- Covers a stepper motor and its brake behind a vertical slide, and carries the moving end of a drag chain.
- Datum: the motor's axis and the housing's rear face, in mm.
- Motor 57 square; with the brake it reaches 88 behind the face. Plugs stick out to 34.5 left of the axis and need finger room.
- Housing threads: M3 at 49 above and below the axis, 35 to each side.
- The chain's bracket is 40 wide and sits 41 above the axis, centred 62 behind the face. Its M3 screws are 7.3 and 18.3 right of the axis.
- Leads leave the chain to the left and must drop inside.
- The resting chain lies 59 below the axis.
- Load: about 5 N from the chain, with 2 m/s² sideways. The motor runs warm.
- Needed: 300 a year.

One folded tray does both jobs. It is 1.5 mm DC01 sheet, laser-cut, bent, tumbled and powder-coated; 300 a year would never repay a mould, and steel holds clinch nuts well.

Inside, 92.5 mm behind the face leaves 4.5 mm past the brake. The tray is 96 mm wide, which gives the plugs 12 mm on the left. That is too tight for a finger, so the leads are drawn through the cover and plugged in before it is screwed on. Its top wall lies 41 mm above the axis, just where the chain's bracket sits, so that wall gets two clinch nuts and needs no extra bracket. The lower wall mirrors it and stays 18 mm above the resting chain.

Lips of 13 mm at top and bottom turn outward, so all four M3 screws are driven from behind with the cover in place. The upper right one lies in front of the chain's bracket, so the bracket goes on after the cover and comes off before it. The upper left edge is notched by 26 mm over a length of 38 mm, and there the leads drop in. Seven slots in the back let warm air out.

CAD program (CadQuery, mm):

```python
"""Z motor cover.

The origin is on the motor's axis, at the outside of the cover's back. x points up, y to the left as seen from the front,
and z forward to the housing's rear face, which lies at z = 94.
"""

import math
import cadquery as cq

VENT_W, VENT_PITCH = 4, 8
COLUMN_Y = 336
MOTOR_W = -41
PLATE_T = 10
EAR_H = 18
STRIP_W0 = PLATE_T + 2
X_POSE, X_FACE_Y = -63, COLUMN_Y + STRIP_W0
Z_FACE_Y = X_FACE_Y - EAR_H + MOTOR_W
HOOD_T, HOOD_LIP, HOOD_SCREW = 1.5, 13, 8
Z_HOOD, Z_HOOD_NOTCH = (82, 96, 94), (26, 38)  # motor covers
LINK_PITCH = 20
CHAIN_X, CHAIN_Y = -163, 392
CHAIN_END_SCREWS = (18, 29)
LINK_ANGLES = [0] * 13 + [3, 9, 30, 43, 68, 92, 118, 142, 156, 166, 171, 173, 174, 175, 176, 177, 177.5]
CLEARANCE = {3: 3.4, 4: 4.5, 5: 5.5, 6: 6.6, 10: 11}
CLINCH_HOLE = 4.2

# The chain's head end, in the cover's coordinates
CHAIN_HEAD_Y = X_POSE - CHAIN_X - LINK_PITCH * sum(math.cos(math.radians(angle)) for angle in LINK_ANGLES)
CHAIN_HEAD_Z = Z_FACE_Y - MOTOR_W + Z_HOOD[2] - CHAIN_Y


def tray(a, b, depth, t, lip):
    """A folded tray on z = 0. Its end walls have an outward lip; its side walls close the corners."""
    relief = 2.5 * t
    ends = (
        cq.Workplane("XZ")
        .lineTo(a / 2 - 2 * t, 0)
        .tangentArcPoint((2 * t, 2 * t))
        .lineTo(a / 2, depth - 2 * t)
        .tangentArcPoint((t, t))
        .lineTo(a / 2 + lip, depth - t)
        .lineTo(a / 2 + lip, depth)
        .lineTo(a / 2 + t, depth)
        .tangentArcPoint((-2 * t, -2 * t))
        .lineTo(a / 2 - t, 2 * t)
        .tangentArcPoint((-t, -t))
        .lineTo(0, t)
        .mirrorY()
        .extrude(b / 2 - relief, both=True)
    )
    sides = (
        cq.Workplane("YZ")
        .lineTo(b / 2 - 2 * t, 0)
        .tangentArcPoint((2 * t, 2 * t))
        .lineTo(b / 2, depth)
        .lineTo(b / 2 - t, depth)
        .lineTo(b / 2 - t, 2 * t)
        .tangentArcPoint((-t, -t))
        .lineTo(0, t)
        .mirrorY()
        .extrude(a / 2 - relief, both=True)
    )
    body = ends.union(sides)
    for k in (1, -1):
        side = cq.Workplane().box(a, t, depth - relief).translate((0, k * (b - t) / 2, (depth + relief) / 2))
        end = cq.Workplane().box(t, b - 2 * t - 0.6, depth - 2 * relief).translate((k * (a - t) / 2, 0, depth / 2))
        body = body.union(side).union(end)
    return body


a, b, depth = Z_HOOD
notch, wide = Z_HOOD_NOTCH

lip_holes = (
    cq.Workplane("XY", origin=(0, 0, depth))
    .rect(a + 2 * HOOD_SCREW, b - 26, forConstruction=True)
    .vertices()
    .circle(CLEARANCE[3] / 2)
    .extrude(-HOOD_T)
)
chain_holes = (
    cq.Workplane("YZ", origin=(a / 2, 0, 0))
    .pushPoints([(CHAIN_HEAD_Y + s, CHAIN_HEAD_Z) for s in CHAIN_END_SCREWS])
    .circle(CLINCH_HOLE / 2)
    .extrude(-HOOD_T)
)
vents = cq.Workplane("XY").rarray(VENT_PITCH, 1, 7, 1).slot2D(64, VENT_W, 90).extrude(HOOD_T)
chain_notch = cq.Workplane().box(notch, notch, wide).translate(((a - notch) / 2, (b - notch) / 2, CHAIN_HEAD_Z))

result = (
    tray(a, b, depth, HOOD_T, HOOD_LIP)
    .cut(lip_holes)
    .cut(chain_holes)
    .cut(vents)
    .cut(chain_notch)
)
```
